A transfer cart carries rolls of up to 10 t between two 34° slopes of bent 15 mm deck plate, and this piece holds up one slope and its ledge. Sizes are from the cart's centreline and the rail heads. The slope's underside passes through 252 mm out, 518 mm up, and meets the ledge's underside, 863 mm up, at 763 mm out with a 25 mm bend. Below lie a cross beam with its top at 518 mm, and a box girder from 602.5 to 897.5 mm out with its top at 620 mm. The girder's bottom plate has its upper face at 378 mm. A side plate stands at 1,090 mm. The girder's long corner seams are 8 mm fillets. The pieces stand 400 mm apart, and a narrow roll puts about 32 kN on one, square to the slope. 840 are needed a year.

The load should go from slope to girder by the shortest way, so I fill the space with one upright plate that follows all its neighbours. It is laser-cut from 15 mm S235 and welded in, since only a profile cutter makes this outline cheaply.

The top edge follows slope and ledge, with the deck's 25 mm radius at the crest. At the inner end I stop 300 mm from the centreline, where the plate is still about 32 mm high; nearer the foot it would taper to a thin point. The underside rests on the cross beam, steps over the girder and drops outside it to 378 mm.

The notch has 1.5 mm of play at the outer web, so the rib drops over a welded girder. Cut-outs of 20 mm radius at three corners clear the long seams. The lower edge, which a hand can reach, is broken by 0.4 mm.

The model, in CadQuery:

```python
"""Shoulder rib, drawn lying flat: x counts outward from the cart's centreline, y upward from the rail heads, and z is the plate's thickness."""

import math
import cadquery as cq

WIDTH = 2200
LEDGE_Z = 890
TROUGH_Z = 545
LEDGE_W, SLOPE = 345, 34
SKIN_T, DECK_T, LINING_T = 10, 15, 12  # side and end plates, deck plates, rubber
DECK_BEND_R = 25
EDGE_BREAK = 0.4  # on the cut edges that a hand meets
CREST_X = WIDTH / 2 - LEDGE_W
FOOT_X = CREST_X - (LEDGE_Z - TROUGH_Z) / math.tan(math.radians(SLOPE))
INNER_X = WIDTH / 2 - SKIN_T
UNDER_DECK = LINING_T + DECK_T
GAUGE = 1435
WHEEL_D = 400
TREAD_W = 100
FLANGE_T = 25
FLANGE_PLAY = 5
WHEEL_W = TREAD_W + FLANGE_T
WHEEL_X, AXLE_Z = GAUGE / 2 - FLANGE_PLAY - FLANGE_T + WHEEL_W / 2, WHEEL_D / 2
HOUSING_OFFSET = 140
SEAT_H = 118
SEAT_T, GIRDER_FLANGE_T, GIRDER_TOP_T, WEB_T, RIB_T = 48, 12, 20, 15, 15
GIRDER_TOP_Z = 620
SEAM = 8
BEAM_H = 140
RIB_TIP_X = 300
NOTCH_PLAY = 1.5
COPE_R = 20
GIRDER_Z = AXLE_Z + SEAT_H + SEAT_T
WEB_Z = GIRDER_Z + GIRDER_FLANGE_T
WEB_H, GIRDER_W = GIRDER_TOP_Z - GIRDER_TOP_T - WEB_Z, 2 * HOUSING_OFFSET + WEB_T
BEAM_TOP = WEB_Z + BEAM_H


def trough(depth):
    """Foot and crest of the +x slope, at a depth under the lining's top."""
    shift = depth * math.tan(math.radians(SLOPE / 2))
    return (FOOT_X + shift, TROUGH_Z - depth), (CREST_X + shift, LEDGE_Z - depth)


def slope_z(x, depth):
    foot = trough(depth)[0]
    return foot[1] + (x - foot[0]) * math.tan(math.radians(SLOPE))


inner, outer, seam = WHEEL_X - GIRDER_W / 2, WHEEL_X + GIRDER_W / 2 + NOTCH_PLAY, WEB_Z + WEB_H + SEAM
crest = trough(UNDER_DECK)[1]
outline = [(RIB_TIP_X, BEAM_TOP), (inner, BEAM_TOP), (inner, GIRDER_TOP_Z), (outer, GIRDER_TOP_Z), (outer, WEB_Z), (INNER_X, WEB_Z),
           (INNER_X, LEDGE_Z - UNDER_DECK), crest, (RIB_TIP_X, slope_z(RIB_TIP_X, UNDER_DECK))]

# room for the girder's seams
copes = (
    cq.Workplane("XY")
    .pushPoints([(inner, seam), (outer, seam), (outer, WEB_Z)])
    .circle(COPE_R)
    .extrude(RIB_T)
)

rib = (
    cq.Workplane("XY")
    .polyline(outline)
    .close()
    .extrude(RIB_T)
    .edges("|Z")
    .edges(cq.selectors.NearestToPointSelector((*crest, RIB_T / 2)))
    .fillet(DECK_BEND_R)
    .cut(copes)
    .edges("|X")
    .edges("<Y")
    .chamfer(EDGE_BREAK)
)

result = rib
```
